A robot's upper arm needs a link from the drive that twists the arm to the elbow drive. Measure from the centre of the twist drive's flange, which looks down: six M3 on a 30 mm circle, an 18 mm pilot and a 3 mm dowel. The fixed bracket that holds this drive lies 1 mm above the datum, and its collar, 66 mm inside, reaches 9 mm below it; the link turns in there, 90 degrees either way. The elbow axis is level, 138 mm lower, and its flange, with the same pattern, faces outward 35 mm from the twist axis. The forearm's turning parts fill a radius of 35 mm round the elbow axis, out to 34 mm from the twist axis. The hand holds 24.5 N at 313 mm beyond the elbow, in any direction; in a stall 99 N can act there, and either drive can give 28.5 N m. The link also holds a cover, by two M3 screws 16 mm apart and 25 mm above the elbow axis, and a clip for a 3.5 mm cable, M3, 52 mm below the datum. Build 60 a year, half of them mirrored.

The forearm's parts block the straight way down, so the link runs beside the twist axis and steps outward above the elbow. I mill it from one piece of 7075: a bent strap would not hold the two flanges square, and a bolted corner would add play.

A 5 mm foot takes the upper flange. Below it a strut of 28 × 8 mm runs down, slants out, and ends in a 6 mm plate with a 42 mm disc on the elbow flange. That leaves 1 mm to the turning parts. At the top the strut's corners turn at a radius of 32.2 mm, 0.8 mm inside the collar.

The weakest section is the foot between the flange and the strut, 28 × 5 mm. The carried load bends it with 24.5 × 0.451 = 11.0 N m, or 95 MPa. A stall gives 45 N m and about 380 MPa, which 7075 stands and 6061 would not.

The shape is symmetrical front to back, so the right arm takes the same link turned half round.

CAD program (CadQuery, mm):

```python
"""Arm link, as on the left arm. From the twist flange down to the elbow flange.

The origin lies on the twist axis, 102 above the centre of the twist flange's face; z points up, and -y outward.
"""

import cadquery as cq

UPPER_ARM = 240
CLEAR = 3.4
HEAD = 5.5
GRIP = 3  # metal under a sunk screw head; every thread in metal gets threadlocker

OUTPUT = (30, 6)  # the flange's bolt circle and count
PILOT = 18
PLATE = 6  # thickness of the plate that carries it
OUT = 7  # height of the flange's face

DOWEL = 3
TWIST_FACE = -95
ELBOW_FACE = -28
LINK_FOOT = 5
ARM_PLATE = ELBOW_FACE - OUT - PLATE

top, face = TWIST_FACE - OUT, ARM_PLATE + PLATE
pcd, count = OUTPUT

strap = (
    cq.Workplane("YZ")
    .polyline([
        (-21, top - LINK_FOOT), (-17, top - LINK_FOOT), (-17, top), (-29, top), (-29, -164),
        (ARM_PLATE, -196), (ARM_PLATE, -210), (face, -210), (face, -200), (-21, -168),
    ])
    .close()
    .extrude(14, both=True)
)
strap = strap.edges("|X").filter(lambda e: -205 < e.Center().z < -150).fillet(12)
strap = strap.edges(cq.selectors.NearestToPointSelector((0, -21, top - LINK_FOOT))).fillet(3)

elbow = (
    cq.Workplane("XZ", origin=(0, face, -UPPER_ARM))
    .circle(21)
    .extrude(PLATE)
    .union(
        cq.Workplane("XZ", origin=(0, face, -UPPER_ARM))
        .center(0, 17)
        .rect(28, 34)
        .extrude(PLATE)
    )
    .edges("|Y")
    .filter(lambda e: -230 < e.Center().z < -210)
    .fillet(10)
)

foot = (
    cq.Workplane("XY", origin=(0, 0, top - LINK_FOOT))
    .circle(20)
    .extrude(LINK_FOOT)
    .union(
        cq.Workplane("XY", origin=(0, 0, top - LINK_FOOT))
        .center(0, -14.5)
        .rect(28, 29)
        .extrude(LINK_FOOT)
    )
    .edges("|Z")
    .filter(lambda e: -20 < e.Center().y < -10)
    .fillet(6)
)

link = strap.union(elbow).union(foot)

# The pilot bore, screw holes and a dowel hole for either side of the robot, in a plate that a module turns.
link = (
    link.copyWorkplane(cq.Workplane("XY", origin=(0, 0, top)))
    .pushPoints([(0, 0)])
    .hole(PILOT, LINK_FOOT)
    .polarArray(pcd / 2, 90, 360, count)
    .hole(CLEAR, LINK_FOOT)
    .polarArray(pcd / 2, 60, 60, 2)
    .hole(DOWEL + 0.1, LINK_FOOT)
)
link = (
    link.copyWorkplane(cq.Workplane("XZ", origin=(0, ARM_PLATE, -UPPER_ARM)))
    .pushPoints([(0, 0)])
    .hole(PILOT, PLATE)
    .polarArray(pcd / 2, 90, 360, count)
    .cboreHole(CLEAR, HEAD + 1, PLATE - GRIP, PLATE)
    .polarArray(pcd / 2, -120, 60, 2)
    .hole(DOWEL + 0.1, PLATE)
    .pushPoints([(-8, 25), (8, 25)])
    .hole(3, PLATE)
)
link = (
    link.copyWorkplane(cq.Workplane("XZ", origin=(0, -29, -154)))
    .pushPoints([(0, 0)])
    .hole(3, 8)
)

result = link
```
